Two cross axles in the grille of a toy construction car lie in one line, and must be joined into a single bar that cannot twist. They measure 4.8 mm over arms of 1.8 mm, and their ends stop 4.1 mm to each side of the middle. The next pieces on the axles begin 12.1 mm from the middle, and a beam runs 4.3 mm below the axles' centre line. For other builds, the joint should also take a 4.8 mm snap pin through its middle, at right angles to the bar; such pins need a thickness of 7.8 mm with counterbores of 6.2 x 0.8 mm. Children pull the joint apart by hand, with no more than 35 N. Yearly need: 50,000.

The pin hole wants the middle and the axles want the ends, so the part is an eye with a blind socket on each side. The eye is 7.4 mm in diameter and 7.8 mm thick.

Each socket starts 4 mm from the middle, just short of the axle's end, and runs out to 11.9 mm. That gives about 7 mm of grip behind the axle's tapered tip. Its floor keeps an axle from sliding into the pin's room; about 1.5 mm of wall remains between socket and pin hole. The socket is 4.74 mm one way and 4.9 mm the other, so it pinches two arms while the wall springs.

Outside, the sockets grow from about 6.7 mm where they leave the eye to 7.2 mm near the mouth, where an axle levers hardest. I mould it in ABS. The two halves form the eye and its hole, and a slide from each end forms a socket.

The part in CadQuery (millimetres):

```python
"""Straight connector."""

from math import radians, tan
import cadquery as cq

PITCH = 8
WIDE = 7.4
THICK = 7.8
HOLE_D, CBORE_D, CBORE_H = 4.9, 6.2, 0.8
CROSS_TIGHT, CROSS_FREE, CROSS_ARM = 4.74, 4.9, 1.88
DRAFT, CORE_DRAFT = 0.6, 0.8


def pin_hole():
    """The kit's pin hole with both counterbores, along Z."""
    seat, r, big = THICK / 2 - CBORE_H, HOLE_D / 2, CBORE_D / 2
    low, high = -THICK / 2 - 0.15, THICK / 2 + 0.15
    lean = tan(radians(CORE_DRAFT))  # a core pin from each side; they meet in the middle
    wall = [
        (big + CBORE_H * lean, low),
        (big, -seat),
        (r + seat * lean / 2, -seat),
        (r - seat * lean / 2, 0),
        (r + seat * lean / 2, seat),
        (big, seat),
        (big + CBORE_H * lean, high),
    ]
    return (
        cq.Workplane("XZ")
        .polyline([(0, low), *wall, (0, high)])
        .close()
        .revolve(360, (0, 0), (0, 1))
    )


def axle_socket():
    """The blind cross hole of a connector, along X from half a pitch out."""
    plane = cq.Workplane("YZ", origin=(PITCH / 2, 0, 0))
    free = plane.circle(CROSS_FREE / 2).extrude(PITCH).intersect(
        plane.rect(2 * CROSS_FREE, CROSS_ARM).extrude(PITCH)
    )
    tight = plane.circle(CROSS_TIGHT / 2).extrude(PITCH).intersect(
        plane.rect(CROSS_ARM, 2 * CROSS_TIGHT).extrude(PITCH)
    )
    return free.union(tight)


end = 1.5 * PITCH - 0.1
tip = WIDE / 2 - 0.1

eye = cq.Workplane("XY").circle(WIDE / 2).extrude(THICK / 2, both=True, taper=DRAFT)
arms = (
    cq.Workplane("XZ")
    .polyline([
        (-end, 0),
        (-end, tip),
        (3 - end, tip),
        (0, 3.2),
        (end - 3, tip),
        (end, tip),
        (end, 0),
    ])
    .close()
    .revolve(360, (0, 0), (1, 0))
)
socket = axle_socket()

result = (
    eye.union(arms)
    .cut(socket)
    .cut(socket.mirror("YZ"))
    .cut(pin_hole())
)
```
